Steam pushes a steriliser's round lid upward, but only four locking points hold it. Between each two neighbouring points a stiffener must carry the thrust sideways. Each lid takes four, so 1,200 are needed a year.

Measured from the lid's axis and the top face of its ring:
- The stiffener stands on the ring, which is 508 mm across.
- The locking points are blocks on the four diagonals, 40 mm wide and 45 mm high, from radius 209 to 253. The stiffener joins two of them.
- Inside, an actuator's post reaches out to radius 221.
- Outside, 20 mm of lagging must fit within the ring's edge.
- Above, 12 mm of lagging must fit under an actuator at height 60.
- The whole lid is lifted with 50 kN when the safety valve opens at 2.7 bar.
- The ring and the blocks are 316L and reach 138 °C.

Each stiffener is a beam between two blocks, bent upward by its share of the thrust. Bending strength grows with the square of the height, so the metal stands on edge: 12 mm thick and 45 mm high, as high as the blocks, so that its ends are welded over their full height.

Round the middle radius of 227 mm the thrust is 50,000 / (2π x 227) = 35 N/mm. Taken as a straight beam built in at both ends, 315 mm long and without help from the ring, the rib sees 35 x 315² / 12 / (12 x 45² / 6) = 71 MPa. That is under half the hot yield of about 155 MPa; the twist that its curve adds is to be tested.

It is cut from 316L plate, like the parts that it is welded to, and rolled to an inner radius of 221 mm, 18 times its thickness. It then touches the actuator's post and leaves 21 mm outside for lagging.

The arc spans 79.6°. The ends are radial, so the inner edge meets the block while the outer edge stands 1 mm off, open for the weld.

The part in FreeCAD (millimetres):

```python
"""Lid rib."""

from math import atan2, degrees, sqrt

import FreeCAD as App
import Part
from FreeCAD import Vector

LUG_ANGLES = (45, 135, 225, 315)
GUIDE_W = 40
GUIDE_H = 45
RIB_IN, RIB_T = 221, 12  # ribs as high as the guides carry the lid's thrust to them
RIB_GAP = 2 * degrees(atan2(GUIDE_W / 2, sqrt(RIB_IN**2 - GUIDE_W**2 / 4)))

rib = Part.makeCylinder(
    RIB_IN + RIB_T, GUIDE_H, Vector(0, 0, 0), Vector(0, 0, 1), 360 / len(LUG_ANGLES) - RIB_GAP
)
rib = rib.cut(Part.makeCylinder(RIB_IN, GUIDE_H))

result = rib
Part.show(result)
```
